Two of these, back to back, make the piston of a 16 mm air cylinder that works at up to 8 bar; 3,000 are needed a year. The plane where they meet is z = 0. They sit on an 8.02 mm hardened rod, which has a groove 7.3 mm across from z = 10.4 to 12 on each side. Across z = 0 they share a ring magnet, 11 x 13.7 x 5 mm, inside a wear ring, 13.8 x 15.8 x 7 mm, and an O-ring, 8 x 1 mm, on the rod. Each half holds a lip seal for an 11 mm groove floor, 2.4 mm long. At the end of travel the face at z = 9 meets a soft ring, 14.6 mm outside and 10.4 inside, with up to 410 N. The rod then pulls on the piston with up to 270 N.

With a joint in the middle, the brittle magnet and the wear ring can be trapped whole, and one turned shape serves both sides. I use 6061-T6, which is light and soft enough to crimp.

From the joint outward, a 10.9 mm hub carries the magnet and a 13.8 mm step the wear ring. Both steps are 0.1 mm longer than half of their ring, so the halves meet first. A 1 mm chamfer in the bore forms half of a vee that squeezes the O-ring on the rod. The body is 15.6 mm across, with a seal groove 2.65 mm wide.

Beyond the face a 9.8 mm skirt, 3 mm long, passes inside the soft ring. It is turned straight and then crimped into the rod's groove. The step there has 8.4 mm², so 270 N gives 32 MPa even if one crimp takes it all.

The model, in build123d:

```python
"""Piston half. From the piston's middle outward; its skirt is crimped into a groove of the rod."""

import math
from build123d import *

BORE = 16
EDGE = 0.3  # broken edges and lead-ins
FLOAT = 0.1  # end play of a trapped ring, so that the faces round it meet first
SPLINE_D = 8
PISTON_L = 18
PISTON_D = 15.6
PISTON_SEAL, PISTON_GROOVE_AT, PISTON_GROOVE_W = (11, 2.4), 4.8, 2.65
PISTON_RING = (8, 1)  # O-ring in the vee between the halves, which seals both on the rod
MAGNET = (11, 13.7, 5)  # sintered; works position switches in slots along the outside of the cylinder: 3.8 mT there, and they want 2.8
WEAR_RING = (13.8, 7)
SKIRT_D = 9.8
SKIRT_L = 3
CRIMP_D = 7.3
CRIMP_L = 1.6


def broken(rows):
    """An outline with its chamfers cut: rows of (diameter, z)."""
    out = []
    for k, (d, z, *size) in enumerate(rows):
        for near in (rows[k - 1], rows[(k + 1) % len(rows)]) if size else ():
            share = size[0] / math.hypot((near[0] - d) / 2, near[1] - z)
            out.append((d + (near[0] - d) * share, z + (near[1] - z) * share))
        if not size:
            out.append((d, z))
    return out


def section(outside, inside=()):
    """Half section of a turned piece; both outlines run from front to rear."""
    with BuildSketch(Plane.XZ) as half:
        Polygon(*[(d / 2, z) for d, z in broken([*outside, *inside[::-1]])], align=None)
    return half.sketch


def band(inner, outer, z0, z1):
    """Half section of a plain ring or groove."""
    return section([(outer, z0), (outer, z1)], [(inner, z0), (inner, z1)])


PISTON_END = PISTON_L / 2 + SKIRT_L
PISTON_HUB = [(MAGNET[0] - 0.1, 0, 0.15), (MAGNET[0] - 0.1, MAGNET[2] / 2 + FLOAT), (WEAR_RING[0], MAGNET[2] / 2 + FLOAT, 0.2),
              (WEAR_RING[0], WEAR_RING[1] / 2 + FLOAT), (PISTON_D, WEAR_RING[1] / 2 + FLOAT, 0.2)]
PISTON_FACE = [(PISTON_D, PISTON_L / 2, EDGE), (SKIRT_D, PISTON_L / 2)]
crimped = True

neck, sunk = PISTON_END - CRIMP_L, math.sqrt(SKIRT_D**2 - SPLINE_D**2 + CRIMP_D**2)
outside = [(SKIRT_D, neck - 0.2), (sunk, neck + 0.2), (sunk, PISTON_END)] if crimped else [(SKIRT_D, PISTON_END)]
inside = [(SPLINE_D, neck), (CRIMP_D, neck), (CRIMP_D, PISTON_END, EDGE)] if crimped else [(SPLINE_D, PISTON_END, EDGE)]
with BuildPart() as half:
    revolve(section(PISTON_HUB + PISTON_FACE + outside, [(SPLINE_D, 0, PISTON_RING[1]), *inside]))
    revolve(band(PISTON_SEAL[0], BORE, PISTON_GROOVE_AT, PISTON_GROOVE_AT + PISTON_GROOVE_W), mode=Mode.SUBTRACT)

result = half.part
```
